Fixing a door closer's forearm to the door frame takes a small bracket, 100,000 a year. Two 5 mm wood or metal screws hold it, and the fitter should be able to shift it a little before tightening the second.

The forearm ends in a 12 mm wide swivel on a 6 mm pin. The pin's axis is parallel to the frame's face and 9 mm off it, and the pin is supported on both sides of the swivel. The forearm must be free to swing far to either side as the door opens. It pushes on the pin with up to 650 N when the door is forced, and pulls it off the frame with about 160 N each time the door is used. The bracket is visible and indoors.

A channel folded from 1.5 mm DC01 gives the pin two supports from one piece of sheet. It is 16 mm wide outside, so 13 mm inside for the 12 mm swivel.

The sides rise to a rounded peak round the 6.2 mm pin holes, with over 3 mm of metal outside each hole. They fall to 6 mm above the frame at both ends, which gives the forearm room to swing. Under 650 N the holes bear 650/(2 × 6 × 1.5) = 36 MPa.

The screws are 35 mm apart, one on each side of the pin, so neither takes the pull alone. One has a round hole and the other a slot 11 mm long, which allows nearly 3 mm of shift each way.

Piercing, notching, folding and cutting off all run in one progressive die. The bracket is then painted black.

CAD program (CadQuery, mm):

```python
"""Shoe: the bracket on the frame. The origin is on the pin's axis, midway between the sides; the frame's face is z = -9."""

import cadquery as cq

SHOE_FROM = -32
SHOE_TO = 17
SHOE_W = 16
SHOE_T = 1.5
SHOE_BEND_R = 0.8
SHOE_DROP, SHOE_END_H, SHOE_PEAK = 9, 6, 7
SHOE_SLOT_X, SHOE_SLOT_L, SHOE_HOLE_X, SHOE_FIX_D = -23.5, 11, 11.5, 5.2  # for 5 mm screws
SHOE_PIN_HOLE = 6.2


def shoe_side():
    """A side of the shoe: corners as (x, z, radius)."""
    ends = SHOE_END_H - SHOE_DROP
    return [(SHOE_TO, ends, 1), (0, SHOE_PEAK + 0.7, 6), (SHOE_FROM, ends, 1)]


start = (SHOE_FROM, -SHOE_DROP)
side = cq.Sketch().polygon([start, (SHOE_TO, -SHOE_DROP), *[c[:2] for c in shoe_side()], start])
for x, z, radius in shoe_side():
    side = side.reset().vertices(cq.selectors.NearestToPointSelector((x, z, 0))).fillet(radius)
side = side.reset().circle(SHOE_PIN_HOLE / 2, mode="s")

outer = (
    cq.Workplane(origin=(0, 0, SHOE_DROP))
    .box(-2 * SHOE_FROM, SHOE_W, 4 * SHOE_DROP)
    .edges("|X")
    .fillet(SHOE_BEND_R + SHOE_T)
)
inner = (
    cq.Workplane(origin=(0, 0, SHOE_DROP))
    .box(-2 * SHOE_FROM, SHOE_W - 2 * SHOE_T, 4 * SHOE_DROP - 2 * SHOE_T)
    .edges("|X")
    .fillet(SHOE_BEND_R)
)
fixings = (
    cq.Workplane()
    .pushPoints([(SHOE_SLOT_X, 0)])
    .slot2D(SHOE_SLOT_L, SHOE_FIX_D)
    .pushPoints([(SHOE_HOLE_X, 0)])
    .circle(SHOE_FIX_D / 2)
    .extrude(-SHOE_DROP)
)

shoe = (
    cq.Workplane("XZ")
    .placeSketch(side)
    .extrude(SHOE_W / 2, both=True)
    .intersect(outer)
    .cut(inner)
    .cut(fixings)
)

result = shoe
```
